Three upright wires, each 1.2 mm thick, carry the movements of a small automaton, and each needs a foot: 300 a year. Two of the wires stand 4 mm apart, each on the edge of a rocking steel lever 2 mm thick that can wander slightly sideways. These two must be matched in height at assembly by up to 1 mm either way, then fixed for good. The third wire stands on the edge of a brass lever, also 2 mm thick, but with one side face in line with the wire's axis, and its foot also takes the push of a coil spring round the wire, 3 mm outside and 2.64 mm inside. Loads are below 1 N.

A foot 3 mm across does all three jobs. It is wider than the 2 mm steel levers, so a little side play does not matter. On the brass lever half its width bears, 1.5 mm, where the bare wire would have 0.6 mm. Two of them at 4 mm centres still clear each other by 1 mm. And its upper end is as wide as the spring, which sits on the rim round the hole.

It is turned from brass bar, which drills cleanly and takes soft solder. The hole is 1.3 mm, for the wire and a film of solder, and is blind: 1.2 mm of metal is left below to rub on the lever.

The foot is 4.2 mm high, so the hole is 3 mm deep. A wire that starts 1 mm short of the bottom can be set 1 mm either way, and even at the shallow end 1 mm is still soldered, about 4 mm² for less than 1 N.

The part in CadQuery (millimetres):

```python
"""Tappet. The foot of each of the three wires."""

import cadquery as cq

SEAM = 0.1  # room for solder or glue
ROD_D = 1.2
TAPPET_H = 4.2
TAPPET_END = 1.2
BEAK_SPRING_D = 3

result = (
    cq.Workplane("XY")
    .circle(BEAK_SPRING_D / 2)
    .extrude(TAPPET_H)
    .faces(">Z")
    .workplane()
    .circle((ROD_D + SEAM) / 2)
    .cutBlind(-(TAPPET_H - TAPPET_END))
)
```
